- Finishes one long side of a veneered dining table top and gives hands and forearms a comfortable edge.
- Datum: the edge of the plywood panel that it joins, 2,030 mm long and 22 mm thick. The top's outline lies 45 mm out from it.
- Seven dowels, 10 x 40 mm, enter from the panel at 310 mm pitch, centred, 11 mm below the upper face.
- End strips cross both ends and continue the same profile. One such dowel joins each, 16 mm out from the datum and at the same depth.
- The face veneer runs 31 mm out from the datum and needs flat support that far.
- Two people may lift the 52.5 kg table by its sides, about 260 N on each.
- The shop's router takes 1,250 mm at most.
- 120 a year.

At 2,030 mm this piece is too long for the router, so it has to be a plain length of moulding with one section throughout. I make it in mahogany, 45 x 22 mm, to suit a dark polished top.

The upper face stays flat for 31 mm to carry the veneer. There an 8 mm cove drops to a nose 14 mm high, with 6 mm radii above and below, so the outermost edge is rounded. The square arris at the top of the cove is eased in sanding. The nose stands 6 mm beyond the cove.

The dowel holes are 10.1 mm wide for glue and 21 mm deep, and sit at mid-thickness with about 6 mm of wood on either side. Seven along the edge keep the strip level with the panel while the long glue line carries the lifting load. One in each end lines the moulding up with its neighbour.

CAD program (OpenSCAD, mm):

```openscad
// Side lipping.

$fn = 96;

TOP_L = 2120;
COVE_R = 8;
NOSE_R = 6;
CORE_T = 22;
LIP_W = 45;  // the router takes 1250 at most, so the end lippings carry the corners
PANEL_L = TOP_L - 2 * LIP_W;
DOWEL_DOWN = 11;  // jigged from the upper faces, so the plywood's tolerance falls underneath, outside the frame
DOWEL_Z = CORE_T - DOWEL_DOWN;
DOWEL_D = 10;
DOWEL_L = 40;
GLUE = 0.1;
DOWEL_HOLE = [DOWEL_D + GLUE, DOWEL_L / 2 + 1];
SIDE_DOWELS = [for (k = [-3:3]) 310 * k];
CORNER_DOWEL = 16;  // from the lipping's inner edge
SIDES = [-1, 1];
eps = 0.01;

// A hole running along +Y from the origin; it ends in the drill's point.
module drill(d, depth) {
    point = d / 2 / tan(59);
    rotate([-90, 0, 0])
        rotate_extrude()
            polygon([[0, -eps], [d / 2, -eps], [d / 2, depth], [0, depth + point]]);
}

// The top's edge in section: a cove over a rounded nose.
module moulding(width) {
    nose_t = CORE_T - COVE_R;
    difference() {
        square([width - NOSE_R, CORE_T]);
        translate([width - NOSE_R, CORE_T]) circle(r = COVE_R);
    }
    hull()
        for (z = [NOSE_R, nose_t - NOSE_R])
            translate([width - NOSE_R, z]) circle(r = NOSE_R);
}

module bore() {
    drill(DOWEL_HOLE[0], DOWEL_HOLE[1]);
}

difference() {
    rotate([90, 0, 90])
        linear_extrude(height = PANEL_L, center = true)
            moulding(LIP_W);

    for (x = SIDE_DOWELS)
        translate([x, 0, DOWEL_Z]) bore();
    for (s = SIDES)
        translate([s * PANEL_L / 2, CORNER_DOWEL, DOWEL_Z])
            rotate([0, 0, s * 90]) bore();
}
```
